Padding for a lecture chair's seat, used for up to two hours at a time by people of up to 110 kg.

- It is glued to a wooden board about 452 mm wide and 401 mm deep. From the middle the board rises toward both sides at 6°, and its front 137 mm roll down by 27°.
- Cloth 1 mm thick is glued over it, stretched round the edge and fixed under the board. The board's edge must not be felt or show through.
- At least 20 mm thick at the middle.
- The front must not press into the thighs.
- 20,000 a year, all alike, ready to glue without trimming.

The top has to curve both ways while the underside follows a dished and rolled board. A slab cut flat would have to be forced to that shape and would pull at the glue. I mould the pad in polyurethane foam to its final form.

It is 25 mm thick at the middle. The top is hollowed across, then turns down again near the sides, so the sitter is centred without a hard ridge. From the middle forward the top runs level until 145 mm from the pad's front edge, and then rolls down by 30°, a little more than the board, to ease the thighs.

The outline stands 2.5 mm beyond the board all round, so the cloth bends over foam and not over the board's upper edge. Only at the lower edge, where it turns under the seat, does it lie on wood. The pad's upper edge is rounded at 17 mm, which lets the cloth stretch over it smoothly.

The model, in FreeCAD:

```python
"""Seat foam."""

import FreeCAD as App
import Part
from FreeCAD import Vector
import math

CRANK_IN = 32
DISH = 6
SEAT_PLY = 8
FOAM = 25
EASE = 2.5
SEAT = dict(
    corners=[(0, -258, 1500), (215, -254, 78), (228, -100, 900), (223, 128, 92), (0, 156, 900)],
    board=dict(side=[(2 * CRANK_IN, DISH), (200, 0)], front=[(115, 0), (115, -27), (75, 0)], rear=[(190, 0)]),
    crown=dict(side=[(110, 10), (55, 0), (50, -20), (60, 0)], front=[(110, 0), (140, -30), (70, 0)], rear=[(90, 0), (60, -16), (50, 0)]),
    ply=SEAT_PLY,
    edge=17,
)


def trace(folds, s, h):
    """Where a bent sheet carries the point s along it and h above it."""
    spot, way = 0j, 1
    for length, angle in folds:
        run = min(s, length)
        bend = math.radians(angle)
        turn = complex(math.cos(bend * run / length), math.sin(bend * run / length))
        spot += way * ((turn - 1) * length / bend / 1j if angle else run)
        way, s = way * turn, s - run
    spot += way * complex(s, h)
    return spot.real, spot.imag


def bent(form, u, v, h=0):
    y, h = trace(form["rear"] if v > 0 else form["front"], abs(v), h)
    x, z = trace(form["side"], abs(u), h)
    return Vector(x if u >= 0 else -x, y if v >= 0 else -y, z)


def fold_edges(folds, point):
    edges, s = [], 0
    for length, angle in folds:
        a, b, c = point(s), point(s + length / 2), point(s + length)
        edges.append(Part.Arc(a, b, c).toShape() if angle else Part.makeLine(a, c))
        s += length
    return edges


def layer(form, low, high):
    """What lies between two heights over a form."""
    edges = []
    for h in (low, high):
        edges += fold_edges(form["front"], lambda s: bent(form, 0, -s, h))
        edges += fold_edges(form["rear"], lambda s: bent(form, 0, s, h))
    front = sum(length for length, _ in form["front"])
    rear = sum(length for length, _ in form["rear"])
    for v in (-front, rear):
        edges.append(Part.makeLine(bent(form, 0, v, low), bent(form, 0, v, high)))
    profile = Part.Wire(Part.sortEdges(edges)[0])
    path = Part.Wire(fold_edges(form["side"], lambda s: bent(form, s, 0)))
    half = path.makePipeShell([profile], True, False)
    return half.fuse(half.mirror(Vector(0, 0, 0), Vector(1, 0, 0))).removeSplitter()


def shape(corners, grow, z):
    """An outline with rounded corners (x, y, radius), listed anticlockwise, and grown all round."""
    up = Vector(0, 0, 1)
    spots = [Vector(x, y, z) for x, y, _ in corners]
    arcs = []
    for k, spot in enumerate(spots):
        a = (spots[k - 1] - spot).normalize()
        b = (spots[(k + 1) % len(spots)] - spot).normalize()
        radius = corners[k][2]
        center = spot + (a + b) * (radius / a.cross(b).Length)
        start = center + up.cross(a) * (radius + grow)
        middle = center - (a + b).normalize() * (radius + grow)
        end = center + b.cross(up) * (radius + grow)
        arcs.append((start, middle, end))
    edges = []
    for k, (start, middle, end) in enumerate(arcs):
        edges.append(Part.makeLine(arcs[k - 1][2], start))
        edges.append(Part.Arc(start, middle, end).toShape())
    return Part.Wire(edges)


def both_sides(corners):
    return corners + [(-u, v, r) for u, v, r in corners[-2:0:-1]]


def plan(pad, z):
    """The outline of a pad's foam, which stands a little beyond its board."""
    corners = []
    for u, v, r in both_sides(pad["corners"]):
        spot = bent(pad["board"], u, v, pad["ply"] / 2)
        corners.append((spot.x, spot.y, r))
    return shape(corners, EASE, z)


def cushion(pad):
    """The upholstered shape, on walls that reach far below the board."""
    body = Part.Face(plan(pad, -70)).extrude(Vector(0, 0, 150))
    body = body.cut(layer(pad["crown"], 0, 150).translated(Vector(0, 0, pad["ply"] / 2 + FOAM)))
    # The edges in which the walls end, away from the flat end
    walls = [f for f in body.Faces if f.BoundBox.ZMin < -69]
    edges = [e for f in walls for e in f.Edges if e.BoundBox.ZMin > -69]
    return body.makeFillet(pad["edge"], edges)


pad = SEAT

# Moulded to its curved shape, where a cut slab would be bent by the board and rounded by the cloth
result = cushion(pad).common(layer(pad["board"], pad["ply"] / 2, 150))
Part.show(result)
```
